- Carries 581 N of push and 526 N of pull from a cylinder's piston joint to the load; up to 800 N either way for a moment when the load is stopped.
- Datum: the outer tip. It stands 7 mm out of the cylinder when retracted and 32 mm when extended.
- Tip: M5 x 0.8 female thread, 8 mm deep, for the load. An 8 mm spanner must be able to hold the rod, also when retracted.
- Guide: a dry bronze bush, bore 10.025 mm, from 12.55 to 22.55 mm behind the tip when retracted.
- Seal: a carbon-graphite sleeve, bore 10.000 mm, with 0.015 to 0.022 mm of total gap.
- Assembly: the rod goes in from inside the cylinder, tip first, through the sleeve and then the bush.
- Inner end: a ball joint centred 95.5 mm behind the tip. Its stud has an M5 thread 8.5 mm long and a 7 mm shoulder, 9.5 mm from the ball's centre.
- No oil; -20 to +90 °C. 1,500 a year.

The seal gap sets the finish. The rod is centreless ground to 9.985 mm after turning and milling, then paired with its sleeve. Stainless 303 cuts well and does not rust in a cylinder without oil.

The joint's centre less the stud's 9.5 mm gives a length of 86 mm. Both ends are tapped M5, 8 mm deep for the load and 10 mm for the stud, with the drill going 3 mm further. The weakest place is at the spanner flats, where 78.3 - 8.7 - 19.6 = 50 mm² of steel is left round the thread, so 800 N makes only 16 MPa.

Two flats, 7.9 mm across and 5.1 mm long, take the spanner. With the bevels on their shoulders they end 6.1 mm behind the tip, so they stay outside the cylinder when the rod is in, and never reach the bush in use. They pass through sleeve and bush only once, at assembly, and the bevels lead them in.

The part in build123d (millimetres):

```python
"""Rod. Tip at z = 0. Both ends are tapped M5: one for the load, one for the ball stud."""

from math import radians, tan
from build123d import *

M5, M5_PITCH = 5, 0.8
M5_DRILL = M5 - M5_PITCH
M5_SINK = 5.6
CARBIDE_POINT = 140
EDGE = 0.3  # broken edges
ROD_BORE = 10
ROD_D = ROD_BORE - 0.015  # paired with its sleeve, to a gap of 0.022 at most
ROD_L = 86
ROD_FLATS, ROD_FLATS_L = 7.9, 5.1
BEVEL_ANGLE, TIP_BEVEL, SHOULDER_BEVEL = 30, 0.2, 0.55  # on each flat's front edge, and on the crest of its shoulder
ROD_THREAD, ROD_INNER_THREAD, ROD_DRILL_PAST = 8, 10, 3  # M5 x 0.8, depths
UP = (Align.CENTER, Align.CENTER, Align.MIN)


def point_length(d, point=CARBIDE_POINT):
    """Length of a drill's point."""
    return d / 2 / tan(radians(point / 2))


def drill(d, depth, point=CARBIDE_POINT):
    """A blind hole down from z = 0, with the drill's point."""
    with BuildPart() as hole:
        with BuildSketch(Plane.XZ):
            Polygon((0, 0), (0, -depth - point_length(d, point)), (d / 2, -depth), (d / 2, 0), align=None)
        revolve(axis=Axis.Z)
    return hole.part


def bore(d, depth, lead):
    """A flat-bottomed bore, or a thread at its major diameter, down from z = 0, with its lead-in."""
    with BuildPart() as hole:
        with BuildSketch(Plane.XZ):
            Polygon((0, 0), (0, -depth), (d / 2, -depth), (d / 2, -lead), (d / 2 + lead, 0), align=None)
        revolve(axis=Axis.Z)
    return hole.part


def facing_down(z):
    return Plane(origin=(0, 0, z), x_dir=(1, 0, 0), z_dir=(0, 0, -1))


def flats(across, start, length):
    """What two spanner flats take, above and below the axis."""
    with BuildPart() as cut:
        with BuildSketch(Plane.XY.offset(start)):
            with GridLocations(0, 2 * across, 1, 2):
                Rectangle(2 * across, across)
        extrude(amount=length)
    return cut.part


def rod_bevels():
    """The bevels of a flat as (radius, z, depth): each starts at that place and runs out toward the rear."""
    return [(ROD_FLATS / 2 - TIP_BEVEL, 0, TIP_BEVEL), (ROD_D / 2 - SHOULDER_BEVEL, ROD_FLATS_L, SHOULDER_BEVEL)]


with BuildPart() as rod:
    Cylinder(ROD_D / 2, ROD_L, align=UP)
    chamfer(rod.edges().filter_by(GeomType.CIRCLE), EDGE)
    for end, depth in ((facing_down(0), ROD_THREAD), (Plane.XY.offset(ROD_L), ROD_INNER_THREAD)):
        with Locations(end):
            add(drill(M5_DRILL, depth + ROD_DRILL_PAST), mode=Mode.SUBTRACT)
            add(bore(M5, depth, (M5_SINK - M5) / 2), mode=Mode.SUBTRACT)
    add(flats(ROD_FLATS, 0, ROD_FLATS_L), mode=Mode.SUBTRACT)
    with BuildSketch(Plane.YZ):
        for r, z, depth in rod_bevels():
            Polygon((r, z), (r + 2 * depth, z), (r + 2 * depth, z + 2 * depth / tan(radians(BEVEL_ANGLE))), align=None)
        mirror(about=Plane.YZ)
    extrude(amount=ROD_D / 2, both=True, mode=Mode.SUBTRACT)

result = rod.part
```
